- Turns a tool flange from two racks and carries four air lines up to it; 40 mm must stay clear through the middle.
- Datum: housing underside, z up the axis.
- Racks: module 1.5, 20 degrees, pitch lines 27 mm either side, teeth from z 23 to 67.
- Bearings: bore 50, z 11 to 18, held by an M48 x 1 nut below and a 1 mm shim above; bore 60, z 76 to 86, under a 1 mm ring.
- Air enters at z 94, 101, 108 and 115, between seals on a 68 mm hub, in a fixed sleeve that ends at z 121.5.
- Flange: centres on 100 mm, seat at z 130. Air outlets on a 56 circle from 45 degrees, M5 screws on a 90 circle from 0, 8 mm dowels at radius 41.5, at 60 and 250 degrees.
- Screws at (±41, ±24) below, with 10 mm heads, hold that sleeve (the distributor). They must stay reachable at the front stop of the swing, where a gap of each rack faces the axis.
- Braking: up to 250 N m. Pull: 800 N.
- 300 a year.

Pitch lines 27 mm out at module 1.5 mean 36 teeth. Cut on the shaft itself, they leave 5.1 mm of wall round the bore; a separate pinion would have no room. Braking puts up to 250 / 0.054 = 4.6 kN on each side, about 225 MPa at the tooth root. I therefore use 42CrMo4, turned, hobbed and induction hardened. The hub is hardened too, then ground for the seals.

The diameters step up from below: 48 thread, 50 journal, 57 teeth, 60 journal, 68 hub, 100 collar. The tooth roots, at 50.25 mm, lie just outside the lower journal, so the hob runs out freely. Above the teeth a 49.5 mm neck, 14 mm long, gives room to a hob of up to 45 mm; one of 56 mm would nick the lower edge of the 60 journal. In the neck, torsion is 18 MPa.

Four 4 mm holes go down from the top, each only as deep as its own inlet. The 8 mm collar holds the M5 threads. One dowel has a reamed hole and the other a slot that points at it, so pitch error can't jam the flange. Notches of 14 mm let a key reach the screws below.

CAD program (CadQuery, mm):

```python
"""Pinion shaft."""

import math
import cadquery as cq

M5 = (5, 0.8, 4.2)
M48_FINE = (48, 1, 47)
DOWEL_SLOT = 1  # a part's second locator is a slot, so much longer than wide toward the first, which takes up the error of their pitch
LEAD = 0.5  # lead-in chamfer of seats, pilots and dowel holes
MODULE, TEETH, PRESSURE_ANGLE, BACKLASH = 1.5, 36, 20, 0.05
PITCH_R = MODULE * TEETH / 2
TIP_R, ROOT_R = PITCH_R + MODULE, PITCH_R - 1.25 * MODULE
FACE_WIDTH = 41
TOOTH_PITCH = math.pi * MODULE
HEIGHT = 84
UPPER_BEARING, LOWER_BEARING = (60, 78, 10, 4.5), (50, 65, 7, 3.75)
UPPER_Z, LOWER_Z = 76, 11
UPPER_TOP, LOWER_TOP = UPPER_Z + UPPER_BEARING[2], LOWER_Z + LOWER_BEARING[2]
WITHDRAWAL_T = 1
SHIM_T = 1
SHAFT_NUT_T = 10
SMALL_CORD = 1.5
SMALL_POCKET = 1.15
FLANGE_T = 18
FLANGE_TOP = 144
FLANGE_Z = FLANGE_TOP - FLANGE_T
CENTRE_D = 40
TOOL_DOWEL_PCD = 90
OUTLET_PCD = 56
FLANGE_RECESS = 4
SHAFT_Z, NECK_D, HUB_D = LOWER_Z - SHAFT_NUT_T, 49.5, 68
JOURNAL_GRIP, JOURNAL_PLAY = 0.02, 0.01  # m5 above, g5 below
THREAD_RELIEF_D, THREAD_RELIEF_W, JOURNAL_Z = 46.5, 1.5, LOWER_Z + 0.7
GEAR_Z = LOWER_TOP + SHIM_T  # the teeth meet the racks before either bearing enters its seat
GEAR_TOP, NECK_TOP, HUB_Z = GEAR_Z + FACE_WIDTH, UPPER_Z - 2, UPPER_TOP + WITHDRAWAL_T
COLLAR_D, COLLAR_T, COLLAR_PLAY = 100, 8, 0.04
NOTCH_D = 14  # at the front stop the distributor's screws pass the collar; with the mesh a tooth out they don't
SHAFT_TOP = FLANGE_Z + FLANGE_RECESS
COLLAR_Z = SHAFT_TOP - COLLAR_T
COLLAR_DOWEL_D = 8
COLLAR_DOWEL_R, COLLAR_DOWEL_ANGLES = 41.5, (60, 250)  # not quite opposite, so that the flange goes on one way only
CHANNEL_D, FEED_D, OUTLET_RING = 4, 2.5, 5
FEED_EDGE = 0.3  # the feed holes pass under the rotary seals as the shaft goes in
FIRST_SEAL, SEAL_PITCH = 6.5, 7
SEAL_LEVELS = [FIRST_SEAL + k * SEAL_PITCH for k in range(5)]
AIR_LEVELS = [z + SEAL_PITCH / 2 for z in SEAL_LEVELS[:-1]]
CHANNEL_DEPTHS = [SHAFT_TOP - HEIGHT - level + 2 for level in AIR_LEVELS]
BOSS_SCREWS = [(x, y) for x in (41, -41) for y in (24, -24)]


def polar(diameter, count, start):
    return [(diameter / 2 * math.cos(math.radians(start + k * 360 / count)), diameter / 2 * math.sin(math.radians(start + k * 360 / count))) for k in range(count)]


OUTLETS = polar(OUTLET_PCD, 4, 45)
COLLAR_DOWELS = [polar(2 * COLLAR_DOWEL_R, 1, angle)[0] for angle in COLLAR_DOWEL_ANGLES]
COLLAR_SLOT_WAY = (cq.Vector(*COLLAR_DOWELS[0]) - cq.Vector(*COLLAR_DOWELS[1])).normalized()  # the second dowel's slot points at the first, so that its flanks take the torque
TOOL_DOWELS = polar(TOOL_DOWEL_PCD, 4, 0)


def drilled(d, depth, mouth, way, point=118):
    """A drilled hole from its mouth along way; depth is that of the full diameter."""
    tip = d / 2 / math.tan(math.radians(point / 2))
    hole = cq.Solid.makeCylinder(d / 2, depth, mouth, way)
    return hole.fuse(cq.Solid.makeCone(d / 2, 0, tip, mouth + way * depth, way))


def sunk(d, lead, mouth, way):
    """A 90 degree chamfer at the mouth of a hole of diameter d."""
    return cq.Solid.makeCone(d / 2 + lead, d / 2, lead, mouth, way)


def tooth_gap():
    """One involute gap of the pinion, half a pitch round from +x."""
    pressure = math.radians(PRESSURE_ANGLE)
    base = PITCH_R * math.cos(pressure)

    def flank(r, side):
        roll = math.acos(min(base / r, 1))
        half = (TOOTH_PITCH / 4 + BACKLASH / 2) / PITCH_R + (math.tan(roll) - roll) - (math.tan(pressure) - pressure)
        angle = math.pi / TEETH + side * half
        return r * math.cos(angle), r * math.sin(angle)

    radii = [ROOT_R + (TIP_R + 0.3 - ROOT_R) * k / 5 for k in range(6)]
    right = [flank(r, -1) for r in radii]
    left = [flank(r, 1) for r in reversed(radii)]
    return (
        cq.Workplane("XY", origin=(0, 0, GEAR_Z - 1))
        .moveTo(*right[0])
        .spline(right[1:], includeCurrent=True)
        .lineTo(*left[0])
        .spline(left[1:], includeCurrent=True)
        .close()
        .extrude(FACE_WIDTH + 2)
    )


def shaft_outline(stock=0.0):
    """The outside from the lower end to the collar's face; stock is left for the wheel on the upper journal and the hub."""
    thread, relief, low, high = M48_FINE[0] / 2, THREAD_RELIEF_D / 2, (LOWER_BEARING[0] - JOURNAL_PLAY) / 2, (UPPER_BEARING[0] + JOURNAL_GRIP) / 2 + stock
    neck, hub, collar = NECK_D / 2, HUB_D / 2 + stock, (COLLAR_D - COLLAR_PLAY) / 2
    return [(thread - 0.8, SHAFT_Z), (thread, SHAFT_Z + 0.8), (thread, JOURNAL_Z - THREAD_RELIEF_W), (relief, JOURNAL_Z - THREAD_RELIEF_W), (relief, JOURNAL_Z),
            (low - LEAD, JOURNAL_Z), (low, JOURNAL_Z + LEAD), (low, GEAR_Z),
            (TIP_R - 1, GEAR_Z), (TIP_R, GEAR_Z + 1), (TIP_R, GEAR_TOP - 1), (TIP_R - 1, GEAR_TOP), (neck, GEAR_TOP),
            (neck, NECK_TOP), (high - 0.6, NECK_TOP), (high, UPPER_Z - LEAD), (high, HUB_Z),
            (hub - 0.8, HUB_Z), (hub, HUB_Z + 1.4), (hub, COLLAR_Z),
            (collar - LEAD, COLLAR_Z), (collar, COLLAR_Z + LEAD), (collar, SHAFT_TOP - 1), (collar - 1, SHAFT_TOP)]


bore, face = CENTRE_D / 2, cq.Workplane("XY", origin=(0, 0, SHAFT_TOP))
shaft = (
    cq.Workplane("XZ")
    .polyline(shaft_outline() + [(bore + LEAD, SHAFT_TOP), (bore, SHAFT_TOP - LEAD), (bore, SHAFT_Z + LEAD), (bore + LEAD, SHAFT_Z)])
    .close()
    .revolve(360, (0, 0, 0), (0, 1, 0))
)
gap = tooth_gap().val()
shaft = shaft.cut(cq.Workplane("XY").polarArray(0, 0, 360, TEETH).eachpoint(lambda loc: gap.moved(loc)))

# four air channels, each fed from one ring groove of the distributor
for (x, y), level, depth in zip(OUTLETS, AIR_LEVELS, CHANNEL_DEPTHS):
    shaft = shaft.cut(drilled(CHANNEL_D, depth, cq.Vector(x, y, SHAFT_TOP), cq.Vector(0, 0, -1)))
    mouth = cq.Vector(x * HUB_D / OUTLET_PCD, y * HUB_D / OUTLET_PCD, HEIGHT + level)
    inward = cq.Vector(-x, -y, 0).normalized()
    shaft = shaft.cut(drilled(FEED_D, (HUB_D - OUTLET_PCD) / 2, mouth, inward))
    shaft = shaft.cut(sunk(FEED_D, FEED_EDGE, mouth, inward))
shaft = shaft.copyWorkplane(face).pushPoints(OUTLETS).circle(OUTLET_RING / 2 + SMALL_CORD).cutBlind(-SMALL_POCKET)

# the collar: threads for the flange, notches over the distributor's screws, and the dowels' hole and slot
shaft = (
    shaft.copyWorkplane(face)
    .pushPoints(TOOL_DOWELS)
    .circle(M5[0] / 2)
    .cutBlind(-COLLAR_T)
    .pushPoints(BOSS_SCREWS)
    .circle(NOTCH_D / 2)
    .cutBlind(-COLLAR_T)
    .pushPoints(COLLAR_DOWELS[:1])
    .cskHole(COLLAR_DOWEL_D, COLLAR_DOWEL_D + 2 * LEAD, 90, depth=COLLAR_T)
)
slot_plane = cq.Plane(origin=(*COLLAR_DOWELS[1], SHAFT_TOP), xDir=COLLAR_SLOT_WAY, normal=(0, 0, 1))
slot = cq.Workplane(slot_plane).slot2D(DOWEL_SLOT + COLLAR_DOWEL_D, COLLAR_DOWEL_D).extrude(-COLLAR_T)
slot_lead = (
    cq.Workplane(slot_plane)
    .slot2D(DOWEL_SLOT + COLLAR_DOWEL_D + 2 * LEAD, COLLAR_DOWEL_D + 2 * LEAD)
    .extrude(-LEAD, taper=45)
)
shaft = shaft.cut(slot).cut(slot_lead)

result = shaft
```
